The shaft of a servo motor leaves the frame through a rubber lip seal, with gearbox oil outside. The shaft itself is unhardened steel, and this ring gives the lip something better to run on. Datum: the shoulder where the 45 mm journal ends and the shaft end begins; depths run rearward.

- Journal: 45.002 to 45.013 mm.
- Seal: for a 50 mm track; the lip touches about 3 mm behind the datum, and the seal's body ends at 8.5.
- A circlip begins 11.2 mm behind the datum and must stay free.
- Seal and ring are both fitted from the front, the ring first.
- Speed 2,000 rpm, both ways; no oil may pass along the bore.
- 5,000 a year.

At 2,000 rpm the lip slides at π x 0.05 m x 33.3 = 5.2 m/s, and dirt in the rubber would cut a groove into soft steel. The collar is therefore of 100Cr6, turned from tube, hardened, and ground on bore and track. The track is plunge-ground, because a feed spiral would pump oil past the lip in one direction.

It is 10 mm long. That covers the whole seal and stops 1.2 mm short of the circlip. The bore is 44.97 mm, about 0.04 mm under the journal, so the press fit both drives the ring and seals it, with no key or O-ring. Small chamfers in the bore start it on the journal.

At the front a long bevel, 0.6 mm high over 1.2 mm, opens the lip gently when the seal is pushed on.

The model, in FreeCAD:

```python
"""Seal collar."""

import FreeCAD as App
import Part
from FreeCAD import Vector

K_FIT = 0.01  # middle of the k5 and k6 fields
FRONT_BEARING = (45, 85, 19)
SEAL_BORE = 50
COLLAR_L, COLLAR_GRIP = 10, 0.04


def collar_corners(grinding_stock=0.0):
    bore, outside = (FRONT_BEARING[0] + K_FIT - COLLAR_GRIP) / 2, SEAL_BORE / 2
    return [(bore + 0.3, 0), (outside - 0.6, 0), (outside + grinding_stock, -1.2 - 2 * grinding_stock), (outside + grinding_stock, -COLLAR_L),
            (bore + 0.3, -COLLAR_L), (bore - grinding_stock, 0.3 + grinding_stock - COLLAR_L), (bore - grinding_stock, -0.3 - grinding_stock)]


corners = collar_corners()

points = [Vector(x, 0, z) for x, z in corners]
profile = Part.Face(Part.makePolygon(points + points[:1]))
body = profile.revolve(Vector(0, 0, 0), Vector(0, 0, 1), 360)

result = body
Part.show(result)
```
